The foot of a hand-fed twin drill stands on the sheet and guides two cutters and a clamping collet. Datum: its front face and the collet's axis.
1. Cutters run 12.7 mm either side, with 4.76 mm shanks, each in a hardened guide bush 8 mm across and 8 mm long. Their tips rest 3.5 mm behind the face. Aluminium chips must escape.
2. The collet is 7.87 mm at its largest ahead of a 9.9 mm flange. The flange needs a stop 9.5 mm behind the face and draws back 6.9 mm. Its spread lip, 8.75 mm, must land on the face if there's no sheet.
3. A 9.96 mm draw bar slides in from behind and keeps the foot upright.
4. A 14 mm shaft with an M8 tapped end carries the foot, 31.1 mm below, its end 21 mm back.
5. The face takes up to 980 N.
6. It comes off for cutter changes.
7. 1,000 a year.

Open windows, a thin face and a hanging leg would take a lot of milling, so at 1,000 a year the foot is investment cast, then faced and reamed. Steel keeps the face from wearing and holds the pressed-in bushes; it is blackened 42CrMo4.

The face is 38.4 mm wide and 3.5 mm thick. Behind it, windows 8.5 mm long open both sides. The cutter holes are 8 mm right through with the guide bushes at the back, so chips rise round the cutters and fall out of the windows.

The middle bore is 8 mm for 9.5 mm, too small for the spread lip, then 10 mm. That step is the flange's stop, and the wider part guides the draw bar. A boss behind makes this guide 2 mm longer.

The leg is 20 mm wide and 7 mm thick. Just above the screw's recess the load bends it with 980 × 23.8 / 163 = 143 MPa. The shaft sits in a socket 1.5 mm deep, and one M8 screw holds it.

CAD program (OpenSCAD, mm):

```openscad
// Foot. z runs back from its front face and y runs up. The origin is on the drill's motor axis, 27.58 mm below the collet's axis (PILOT).

$fn = 96;
eps = 0.01;

HEAD_MODULE = 0.8;
DRIVE_TEETH = 19;
IDLER_TEETH = 24;
SPINDLE_TEETH = 17;
SPACING = 25.4;  // rivet holes of a 5/16 in two-lug nutplate
IDLER_Z = HEAD_MODULE * (DRIVE_TEETH + IDLER_TEETH) / 2;
PILOT_Z = IDLER_Z + sqrt(pow(HEAD_MODULE * (IDLER_TEETH + SPINDLE_TEETH) / 2, 2) - pow(SPACING / 2, 2));
PILOT = [0, PILOT_Z, 0];
SHAFT = [0, -3.5, 0];
SPINDLES = [[-SPACING / 2, PILOT_Z, 0], [SPACING / 2, PILOT_Z, 0]];
FOOT_L = 22.5;
FOOT_PLATE = 3.5;
WINDOW_L = 8.5;
WINDOW_R = 2.2;
LEG_L = 7;
LEG_W = 20;
LEG_FILLET = 2.6;
LOBE_R = 6.5;
BOSS_R = 7.5;
FOOT_BOSS = 13;
FOOT_BOSS_L = 2;
DRILL_BUSH_D = 7.99;

// Stepped holes as outlines of [z, diameter]
FOOT_BORE = [[0, 8], [9.5, 8], [9.5, 10], [24.5, 10]];
LEG_BORE = [[15.5, 14.5], [18, 14.5], [18, 8.5], [21, 8.5], [21, 14], [22.5, 14]];
SPINDLE_BORE = [[0, DRILL_BUSH_D], [FOOT_L, DRILL_BUSH_D]];

// Cutter for a stepped hole at each place, open at both ends.
module bores(outline, places) {
    first = outline[0];
    last = outline[len(outline) - 1];
    for (place = places)
        translate(place)
            rotate_extrude()
                polygon(concat(
                    [[0, first[0] - eps], [first[1] / 2, first[0] - eps]],
                    [for (i = [1 : len(outline) - 2]) [outline[i][1] / 2, outline[i][0]]],
                    [[last[1] / 2, last[0] + eps], [0, last[0] + eps]]
                ));
}

module plate_profile() {
    hull()
        for (place = SPINDLES)
            translate(place) circle(LOBE_R);
    translate(PILOT) circle(BOSS_R);
}

module leg_profile() {
    translate(SHAFT) circle(LEG_W / 2);
    translate([-LEG_W / 2, SHAFT[1]]) square([LEG_W, PILOT_Z - SHAFT[1]]);
    // fillets between the leg and the lobes
    for (side = [0, 1])
        mirror([side, 0])
            translate([LEG_W / 2, PILOT_Z - LOBE_R - LEG_FILLET])
                difference() {
                    translate([-eps, 0]) square(LEG_FILLET + eps);
                    translate([LEG_FILLET, 0]) circle(LEG_FILLET);
                }
}

module window_profile() {
    offset(r = WINDOW_R)
        square([SPACING - 2 * WINDOW_R, WINDOW_L - 2 * WINDOW_R], center = true);
}

module foot_form() {
    difference() {
        union() {
            linear_extrude(FOOT_L) plate_profile();
            translate([0, 0, FOOT_L - LEG_L])
                linear_extrude(LEG_L) leg_profile();
        }
        // chip windows
        for (side = [-1, 1])
            translate([side * (BOSS_R - 1 + SPACING / 2), PILOT_Z, FOOT_PLATE + WINDOW_L / 2])
                rotate([90, 0, 0])
                    linear_extrude(2 * BOSS_R, center = true) window_profile();
    }
}

difference() {
    union() {
        foot_form();
        translate([0, PILOT_Z, FOOT_L - eps])
            cylinder(d = FOOT_BOSS, h = FOOT_BOSS_L + eps);
    }
    bores(FOOT_BORE, [PILOT]);
    bores(SPINDLE_BORE, SPINDLES);  // chips rise round the cutters to the windows
    bores(LEG_BORE, [SHAFT]);
}
```
